A bridge saw's beam carries a pleated cover over its rails. At the beam's left end, one part must close the cover and also hold a splash curtain and a line laser out in front.

Datum: centre of the beam's section, y to the rear, z up.
- Beam: 250 × 250 × 10 mm square tube, corners rounded to 20 mm, square to the part.
- Beam's end plate: 26 mm to the left of the part. Its three front bolts, M12 × 40 at y = -150, z = -112, -38 and 38, go in from the right, through the part's plane, before the cover is fitted.
- Cover: wraps the beam's front, top and bottom. It is 384 high and 210 deep, with its front at y = -205 and folds 40 deep. M5 screws at y = -175 and -25, z = ±202.
- Curtain: four M6 screws at z = 95, y = -630, -500, -370 and -240.
- Laser: M18 barrel pointing along the beam, at y = -441, z = 137.
- Load: someone tugs the curtain along the beam with 200 N at the front end.
- Constant spray and slurry.
- 20 a year.

All three neighbours fasten in planes square to the beam, so one flat plate can serve them. I cut it by laser from 12 mm S235, then drill and tap it, and paint it with the threads masked.

The plate is a C that straddles the beam and is welded to its top and bottom. Its mouth is 252 mm high: rolled tube of 250 mm may come 1.5 mm over, and a mouth of 250 mm might not go on. Its front band is 40 mm wide, as deep as the cover's folds, so it closes them. Alone it does not close the cover: between the band and the beam's front a window 40 mm wide and 252 mm high stays open, and slurry can reach the rails through it. The end plate's bolts need that window, so I ask the beam's designer for a 2 mm stainless sheet, 74 × 270 mm, to shut it after them, bedded in sealant on the face away from the cover. The beam's rounded corners leave a gap about 9 mm across at the top and bottom of the sheet's rear edge; these two must be filled with sealant as well. For its two M5 × 8 screws the band has threads at y = -185, z = ±100; 7 mm holes in the sheet let it slide up to the beam, whose front may lie 0.75 mm out. Four small ears carry the M5 threads just outside the cover.

A 90 mm high arm reaches 450 mm forward from the cover's front. The sideways tug is the hard case. Over the beam the plate is only 66 mm high: 200 N × 550 mm on 66 × 12²/6 = 1,584 mm³ gives 69 MPa. A 30 mm radius eases the corner under the arm's root. At 12 mm the plate also gives the M6 curtain screws full threads without nuts. The laser's plain 18.5 mm hole lets two nuts clamp its barrel.

The model, in FreeCAD:

```python
"""Bellows hanger. Straddles the beam, ends the bellows, and reaches forward for the curtain and the laser. About the beam's middle, drawn lying flat: x runs to the rear, y up, and z along the beam toward the cover."""

import math

import FreeCAD as App
import Part
from FreeCAD import Vector

SWITCH_HOLE = 18.5
EAR = 24
BEAM = 250
MOUTH_PLAY = 2  # rolled tube may come 1.5 over its size
BEAM_Y = 1715
BEAM_Z = 1500
BEAM_FRONT = BEAM_Y - BEAM / 2
PAD_T = 13.5
BLOCK_H = 45
FOLD_H = 384
FOLD_W = 210
FOLD_DEPTH = 40
BEAM_EARS = [(side * (FOLD_H / 2 + 10), y) for side in (-1, 1) for y in (30, 180)]
HANGER_T = 12
HANGER_Z = 1570
HANGER_H = 90
SHEET_SCREWS = (-100, 100)  # hold the sheet that shuts the window before the beam
CURTAIN_FRONT = 1060
CURTAIN_TOP = 1615
CURTAIN_BAR_L = 440
CURTAIN_BAR_W = 40
CURTAIN_PITCH = 130
CURTAIN_SCREWS = 4
LASER_Z = 1637
SADDLE_T = 20
BLOCK_SEAT = 1.5
SADDLE_BACK = BEAM_FRONT - PAD_T - BLOCK_H + BLOCK_SEAT
SADDLE_FRONT = SADDLE_BACK - SADDLE_T
EDGE_T = 3
SAW_Y = 1325
ARBOR_SHOULDER = 15
BLADE_CORE = 2.6
INNER_FLANGE_T = 35
BLADE_AT = ARBOR_SHOULDER + INNER_FLANGE_T
BLADE_Y = SAW_Y - BLADE_AT - BLADE_CORE / 2


def row(count, pitch):
    """Evenly spaced places about zero."""
    return [(k - (count - 1) / 2) * pitch for k in range(count)]


def about(centre, points):
    return [(centre[0] + u, centre[1] + v) for u, v in points]


def outline(*corners):
    """A closed face through its corners; a third number rounds that corner."""
    points = [Vector(c[0], c[1], 0) for c in corners]
    starts, ends, arcs = [], [], []
    for i, corner in enumerate(corners):
        p = points[i]
        if len(corner) < 3:
            starts.append(p)
            ends.append(p)
            arcs.append(None)
            continue
        radius = corner[2]
        u = (points[i - 1] - p).normalize()
        v = (points[(i + 1) % len(points)] - p).normalize()
        half = u.getAngle(v) / 2
        reach = radius / math.tan(half)
        middle = p + (u + v).normalize() * (radius / math.sin(half) - radius)
        starts.append(p + u * reach)
        ends.append(p + v * reach)
        arcs.append(Part.Arc(starts[i], middle, ends[i]).toShape())

    edges = []
    for i, arc in enumerate(arcs):
        if arc:
            edges.append(arc)
        edges.append(Part.LineSegment(ends[i], starts[(i + 1) % len(starts)]).toShape())
    return Part.Face(Part.Wire(edges))


def raise_plate(face, thickness):
    return face.extrude(Vector(0, 0, thickness))


def drill(shape, points, d):
    for x, y in points:
        shape = shape.cut(Part.makeCylinder(d / 2, HANGER_T + 2, Vector(x, y, -1)))
    return shape


def ears(points, thickness):
    """The tabs that a cover's end frame is screwed by."""
    h = EAR / 2
    return [raise_plate(outline((x - h, y - h, 2), (x + h, y - h, 2), (x + h, y + h, 2), (x - h, y + h, 2)), thickness)
            for x, y in points]


CURTAIN_AT = (CURTAIN_FRONT + CURTAIN_BAR_L / 2, CURTAIN_TOP - CURTAIN_BAR_W / 2)
CURTAIN_HOLES = [(y, 0) for y in row(CURTAIN_SCREWS, CURTAIN_PITCH)]
FOLD_FRONT = SADDLE_FRONT - EDGE_T

front, high, inside, b = FOLD_FRONT - BEAM_Y, FOLD_H / 2, FOLD_FRONT + FOLD_DEPTH - BEAM_Y, (BEAM + MOUTH_PLAY) / 2
tip, low, top = CURTAIN_FRONT - BEAM_Y, HANGER_Z - BEAM_Z, HANGER_Z + HANGER_H - BEAM_Z
screws = [(front + FOLD_W - y, z) for z, y in BEAM_EARS]

plate = raise_plate(outline((front, -high), (front + FOLD_W, -high), (front + FOLD_W, -b), (inside, -b, 5), (inside, b, 5), (front + FOLD_W, b), (front + FOLD_W, high),
                            (front, high), (front, top, 10), (tip, top, 10), (tip, low, 10), (front, low, 30)), HANGER_T)
plate = plate.multiFuse(ears(screws, HANGER_T)).removeSplitter()
plate = drill(plate, screws, 5)
plate = drill(plate, [((front + inside) / 2, z) for z in SHEET_SCREWS], 5)
plate = drill(plate, about((CURTAIN_AT[0] - BEAM_Y, CURTAIN_AT[1] - BEAM_Z), CURTAIN_HOLES), 6)
plate = drill(plate, [(round(BLADE_Y) - BEAM_Y, LASER_Z - BEAM_Z)], SWITCH_HOLE)

result = plate
Part.show(result)
```
